A thumb pushes this button in the rear wall of a quadcopter to turn it on or cut its power, outdoors and in light rain. Measured in mm behind the body's middle, the wall has a 6 mm round hole, its inside face is at 62.4 and its outside at about 64.8; the switch inside begins to move at 61.3 and closes at 61.05, and the edge of its circuit board, at 60.85, lies behind the lower part of the hole's surround. The button is put in from inside and must not fall out, the switch's own spring returns it, and 2,000 are needed a year.

The button has to slide, stay captive and spare the switch from a hard thumb. It is a round plug, 5.5 mm across, with 0.25 mm of play all round in its hole. A flange of 8.7 mm, 0.6 mm thick at its rim, is wider than the hole and keeps it in.

The button also has to keep rain out: the 0.25 mm gap round it is open, a loose flange would let water past, and water that reaches the switch could cut the power in flight. The flange's rim, 0.8 mm wide, is therefore bonded all round to the wall's flat inside with a thin ring of neutral-cure silicone, before the circuit board goes in. Between rim and plug the flange is a web 0.8 mm wide and only 0.3 mm thick, which stretches as the plug moves. It lies 0.3 mm clear of the wall, so that the glue doesn't hold it.

The flange's back lies at 61.8. The button therefore moves 0.5 mm before it touches the switch, closes it at 0.75 mm, and stops on the board's edge at 0.95 mm. Web and switch resist with about 2 N each, which squeezes the soft plug by some 0.4 mm, so the thumb moves 0.75 + 0.4 = 1.15 mm to close the switch. The head therefore ends at 66, about 1.2 mm outside the wall, and is nearly flush when fully pressed. The board catches only the lower edge of the plug's back, so the soft button can tip and still lean on the switch; most of a hard push goes into the wall, which the thumb, wider than the hole, then meets. The head's edge is rounded by 0.8 mm for the thumb.

It is pressed from silicone of 40 Shore A, which is soft to the touch and stays so in sun and cold. The shape is a simple stepped disc with a shallow ring groove, and leaves its mould without slides.

CAD program (FreeCAD, mm):

```python
"""Power button."""

import FreeCAD as App
import Part
from FreeCAD import Vector

HALF_LENGTH = 66
BUTTON_D = 5.5
BUTTON_PAD = 62.4
BUTTON_FLANGE = 0.6
WEB, WEB_WIDTH, RIM_WIDTH = 0.3, 0.8, 0.8  # the web flexes; the rim is bonded to the wall's inside and keeps rain out

flange, top, r = BUTTON_PAD - BUTTON_FLANGE, HALF_LENGTH, BUTTON_D / 2
web, rim = r + WEB_WIDTH, r + WEB_WIDTH + RIM_WIDTH

button = Part.makeCylinder(rim, BUTTON_FLANGE, Vector(0, 0, flange))
button = button.cut(Part.makeCylinder(web, BUTTON_FLANGE, Vector(0, 0, flange + WEB)))
button = button.fuse(Part.makeCylinder(r, top - flange - WEB, Vector(0, 0, flange + WEB))).removeSplitter()
button = button.makeFillet(0.8, [e for e in button.Edges if e.CenterOfMass.z > top - 0.01])

result = button
Part.show(result)
```
